A gripper block has to go onto a robot's standard tool flange, and must come back to the same place after service. This piece joins them. The datum is the flange's face.

- Robot side, ISO 9409-1-100-6-M8: recess 63 H7, 6 mm deep; six M8 threads on 100 mm; an 8 mm locating pin on the same circle, midway between two threads, relieved toward the centre.
- Gripper side: a flat block, 96 mm wide, that covers part of the bolt circle. It has a bore of 40 H7, 5 mm deep, an 8 mm pin hole in line with the robot's pin, and four M8 screws on 64 x 36 mm that stand out by 13 mm.
- Outside diameter up to the flange's 125 mm.
- Peak bending at this joint: 400 N m.
- Every gram counts against the payload; coolant mist. 1,500 a year.

Both sides centre on a round pilot and take their angle from a pin, so I turn a disc with a spigot on each face and then drill it on the mill. Aluminium 6061-T6 keeps it light, and black anodising protects it.

The rear spigot is 62.96 mm and 5 mm long, 1 mm short of the recess's floor. The front one is 39.96 mm and 4 mm long. One 8 mm hole, reamed right through at radius 50 mm, serves both pins, so the two angles agree.

The thickness of 22 mm comes from the screws. The block lies over part of the bolt circle, so the M8 heads must disappear: 13 mm is clamped under them, and they end 1 mm below the face. The same thickness gives the block's screws blind threads with 13 mm engaged.

At 400 N m a flange screw sees 4 x 400 / (6 x 0.1) = 2.7 kN. The block's screws, 36 mm apart, see about 5.6 kN. Both are far below an M8's preload.

The part in CadQuery (millimetres):

```python
"""Tool adapter."""

import cadquery as cq

SLIP = 0.04  # off the diameter of a made pilot
FLANGE_RECESS = 63
TOOL_DOWEL = [(0, 50)]
BLOCK_SPIGOT = 40

flange = (
    cq.Workplane("XY")
    .circle(125 / 2)
    .extrude(22)
    .faces("<Z").edges().chamfer(0.5)
    .faces(">Z").edges().chamfer(1)
)
pilot = (
    cq.Workplane("XY", origin=(0, 0, -5))
    .circle((FLANGE_RECESS - SLIP) / 2)
    .extrude(10)
    .faces("<Z").edges().chamfer(1)
)
spigot = (
    cq.Workplane("XY", origin=(0, 0, 17))
    .circle((BLOCK_SPIGOT - SLIP) / 2)
    .extrude(9)
    .faces(">Z").edges().chamfer(1)
)
part = flange.union(pilot).union(spigot)

top = cq.Plane(origin=(0, 0, 22), xDir=(1, 0, 0), normal=(0, 0, 1))

# Tool bolts, M8
part = part.copyWorkplane(cq.Workplane(top)).polarArray(100 / 2, 0, 360, 6).cboreHole(9, 14, 9)

# Block bolts, M8: the thread, then its tap drill
part = part.copyWorkplane(cq.Workplane(top)).rarray(64, 36, 2, 2).hole(8, 15)
part = part.copyWorkplane(cq.Workplane(top)).rarray(64, 36, 2, 2).hole(6.8, 17.5)

# Dowel
part = part.copyWorkplane(cq.Workplane(top)).pushPoints(TOOL_DOWEL).hole(8)

result = part
```
